Eight 3 mm steel rods guard a thruster trough on a buoy's leg. This piece anchors their front ends to the hull.

x runs forward from the stern, y from the leg's middle, z up from the hull's middle plane. Each rod comes from aft and turns down at x = 263.5, ending 11.5 mm lower in an M3 thread for a lock nut 5.5 mm across flats. The bends are at y = ±7, z = 104.5; ±21, 102.5; ±34, 97.5; and ±44, 90.5. Aft, the rods pass through holes in the thruster's cowl at x = 60, spaced 19.5° apart and evenly about the top, on a 43 mm radius round the shaft at z = 66.

The hull has a flat rim at z = 70 and a rounded crown of 38 mm radius rising to z = 94. The crown begins at x = 267, where the trough ends. In front, a step at x = 289 on the rim leans forward by 20°. M3 threads are at (285, 0, 94) and (272, ±51, 70). The hull is rotomoulded, and its shrinkage can move the flank threads by 0.8 mm toward the crown's or away from it.

Someone may haul the buoy out by the rods: allow 150 N. Full sun and salt. Yearly need: 1,600.

Sun and salt all year point to ASA, which keeps its strength and colour outdoors. At 1,600 a year it is injection-moulded, and everything is shaped to draw straight up and down.

It is a hollow arch with a 2.5 mm shell and a 2 mm aft wall. Underneath, a 58 mm radius rests on the crown and clears its sides. The front leans 20° like the hull's step, 0.5 mm off it.

Each rod drops into a groove with a round bottom of 1.6 mm radius, open at the top, and its hook goes down through a slot in a boss. The four middle grooves are less than 1 mm deep, and so narrower at the top; there the hook's slot keeps the rod in place. The boss ends 6 mm below the rod in a seat square to the hook, where the lock nut pulls up. No glue is needed, and a bent rod can be changed.

Three M3 screws hold the piece down. The rods pull 8.5 mm aft of the flank screws, so it tips about its front feet at x = 288.5, and these two carry nearly all of the load: 150 × 25 / 16.5 = 227 N, or 114 N each. A stainless M3 of class 70 yields at about 2,260 N. The crown's is countersunk at z = 102; the two on the flanks sit in counterbores down to z = 76.

The flank holes are slots of 3.4 × 5 mm at the foot that point to the crown screw. A round 3.4 mm hole would give a screw 0.2 mm a side where the hull's threads can be 0.8 mm off: 0.6 mm short. The slots give it 1 mm each way. The counterbores are 1.6 mm longer the same way, to let the heads follow, and so are the bosses round them, which keeps their walls 2.2 mm thick.

The part in CadQuery (millimetres):

```python
"""Rod holder."""

import math
import cadquery as cq

MID = 115  # top of the cowl above the hull's middle plane
RIM = 70
STEP_X, STEP_LEAN = 289, math.tan(math.radians(20))  # the step that the rod holder lies against
SADDLE_TOP = 94
AXIS_Z = 66
SHELL = 2.5
SLANT = math.tan(math.radians(1))  # draft of the mouldings
COWL = [(2, 55, 110.5, 60, 2.2), (40, 57.5, 114.5, 60, 2.1), (63, 57.5, MID, 60, 2.1)]
HOLDER = [(257, 62, 103.5, 40, 2.2), (268, 62, 104, 35, 2.3), (304, 62, 100.5, 0, 2.8)]
ARCH_R = 58
ROD_WALL = 3
HOLDER_WALL = 2
ROD_D = 3
ROD_X = (54, 263.5)
HOOK_POCKET = (4.8, 3.2)
HOOK_SEAT = 6
ROD_R, ROD_ANGLE = 43, 19.5  # aft ends: evenly round the shaft
ROD_FRONT = [(-44, 90.5), (-34, 97.5), (-21, 102.5), (-7, 104.5), (7, 104.5), (21, 102.5), (34, 97.5), (44, 90.5)]
ROD_AFT = [(ROD_R * math.sin(turn), AXIS_Z + ROD_R * math.cos(turn)) for turn in (math.radians(ROD_ANGLE * (k - 3.5)) for k in range(len(ROD_FRONT)))]
CROWN_SCREW, FLANK_SCREW, FLANK_SEAT = (285, 102), (272, 51), 76  # x and top; x and y; height of the counterbore's floor
FLANK_SHIFT = 0.8  # the hull's shrinkage moves the flank threads so far toward the crown's or away from it
SIDES = (1, -1)


def arch(x, half, top, centre, n, less=0.0):
    """A section of cowl or rod holder above the rim; less gives the inside of a wall, which reaches below the rim."""
    high, foot = top - centre, RIM - bool(less)
    wide = half / (1 - ((RIM - centre) / high) ** n) ** (1 / n) - less
    high -= less
    start = math.atan2((foot - centre) / high, (1 - ((foot - centre) / high) ** n) ** (1 / n))
    points = []
    for k in range(17):
        turn = start + (math.pi - 2 * start) * k / 16
        reach = (abs(math.cos(turn)) ** n + math.sin(turn) ** n) ** (-1 / n)
        points.append(cq.Vector(x, wide * reach * math.cos(turn), centre + high * reach * math.sin(turn)))
    return cq.Wire.assembleEdges([cq.Edge.makeSpline(points, parameters=list(range(17))), cq.Edge.makeLine(points[-1], points[0])])


def hood(rows, less=0.0):
    """The ruled loft through the arches."""
    rows = [(rows[0][0] - 2, *rows[0][1:]), *rows[1:-1], (rows[-1][0] + 2, *rows[-1][1:])]
    return cq.Workplane(obj=cq.Solid.makeLoft([arch(*row, less) for row in rows], True))


def between(start, end, lean=SLANT):
    """A slice across the guard from start to end at the rim, which narrows upward by its draft."""
    return (
        cq.Workplane("XZ")
        .polyline([(start - 5 * lean, RIM - 5), (end + 5 * lean, RIM - 5), (end - 60 * lean, RIM + 60), (start + 60 * lean, RIM + 60)])
        .close()
        .extrude(80, both=True)
    )


def bore(radius, z, start, end):
    return cq.Workplane("YZ", origin=(start, 0, z)).circle(radius).extrude(end - start)


POCKET_X = ROD_X[1] - 0.4  # behind the hook's axis, to clear the inside of its bend


def flank_slots(width, start):
    """A slot at each flank screw, from that height up; it points to the crown screw, and widens upward by its draft."""
    angle = math.degrees(math.atan2(FLANK_SCREW[1], CROWN_SCREW[0] - FLANK_SCREW[0]))
    slots = cq.Workplane("XY", origin=(0, 0, start))
    for side in SIDES:
        slots = slots.moveTo(FLANK_SCREW[0], side * FLANK_SCREW[1]).slot2D(2 * FLANK_SHIFT + width, width, -side * angle)
    return slots.extrude(28, taper=-1)


def holder_screw_holes():
    shanks, heads = flank_slots(3.4, RIM - 1), flank_slots(6.2, FLANK_SEAT)
    crown = cq.Workplane("XZ", origin=(CROWN_SCREW[0], 0, CROWN_SCREW[1]))
    depth = CROWN_SCREW[1] - SADDLE_TOP + 1
    head = crown.polyline([(0, -1.7), (1.7, -1.7), (3.4, 0), (3.4, 5), (0, 5)]).close().revolve(360, (0, 0), (0, 1))
    shank = crown.polyline([(0, -depth), (1.6, -depth), (1.75, 0), (0, 0)]).close().revolve(360, (0, 0), (0, 1))
    return head.union(shank).union(shanks).union(heads)


def holder_outside():
    return hood(HOLDER).intersect(between(HOLDER[0][0], HOLDER[-1][0] + 1))


def hook_bosses():
    """A boss for each hook, tied to the aft wall, with a seat for the nut that is square to the hook."""
    boss = (
        cq.Workplane("XY", origin=((HOLDER[0][0] + POCKET_X) / 2, 0, -HOOK_SEAT - 1))
        .slot2D(POCKET_X - HOLDER[0][0] + 7.6, 7.6)
        .extrude(HOOK_SEAT + 6, taper=-1)
    )
    return [
        boss.translate((0, y, z)).intersect(cq.Workplane(place).workplane(offset=-HOOK_SEAT).rect(60, 60).extrude(40))
        for (y, z), place in zip(ROD_FRONT, rod_places())
    ]


def holder_hollows():
    """The room round the bosses of screws and hooks, and the arch over the hull's saddle."""
    aft, front = HOLDER[0][0], HOLDER[-1][0]
    bosses = cq.Workplane(obj=cq.Solid.makeCone(4, 4.3, 15, cq.Vector(CROWN_SCREW[0], 0, SADDLE_TOP - 2)))
    bosses = bosses.union(flank_slots(10.4, RIM - 2))
    for boss in hook_bosses():
        bosses = bosses.union(boss)
    room = hood(HOLDER, SHELL).intersect(between(aft + HOLDER_WALL, front + 1)).cut(bosses)
    return [room, bore(ARCH_R, SADDLE_TOP - ARCH_R, aft - 5, front + 5)]


def hook_seats():
    """The slot and the groove for each rod, open upward."""
    r = HOOK_POCKET[1] / 2
    pocket = cq.Workplane("XY", origin=(POCKET_X, 0, -HOOK_SEAT - 0.5)).slot2D(*HOOK_POCKET).extrude(HOOK_SEAT + 6, taper=-1)
    groove = (
        cq.Workplane("YZ", origin=(POCKET_X - ROD_X[1], 0, r - ROD_D / 2))
        .moveTo(r, 0)
        .lineTo(r + 0.3, 5)
        .lineTo(-r - 0.3, 5)
        .lineTo(-r, 0)
        .threePointArc((0, -r), (r, 0))
        .close()
        .extrude(HOLDER[0][0] - 1 - POCKET_X)
    )
    return [
        pocket.translate((0, y, z)).union(cq.Workplane(obj=groove.val().moved(place.location)))
        for (y, z), place in zip(ROD_FRONT, rod_places())
    ]


HOLDER_FRONT = cq.Plane((STEP_X - 0.5, 0, RIM), (0, 1, 0), (1, 0, -STEP_LEAN))


def rod_places():
    """Each rod runs from its hook through the middle of its hole in the cowl."""
    places = []
    for aft, front in zip(ROD_AFT, ROD_FRONT):
        hook = cq.Vector(ROD_X[1], *front)
        along = hook - cq.Vector(COWL[-1][0] - ROD_WALL, *aft)
        places.append(cq.Plane(hook, along, along.cross(cq.Vector(0, 0, 1)).cross(along)))
    return places


holder = holder_outside().cut(cq.Workplane(HOLDER_FRONT).rect(300, 300).extrude(60))
for hollow in holder_hollows():
    holder = holder.cut(hollow)
for rod in hook_seats():
    holder = holder.cut(rod)

result = holder.cut(holder_screw_holes())
```
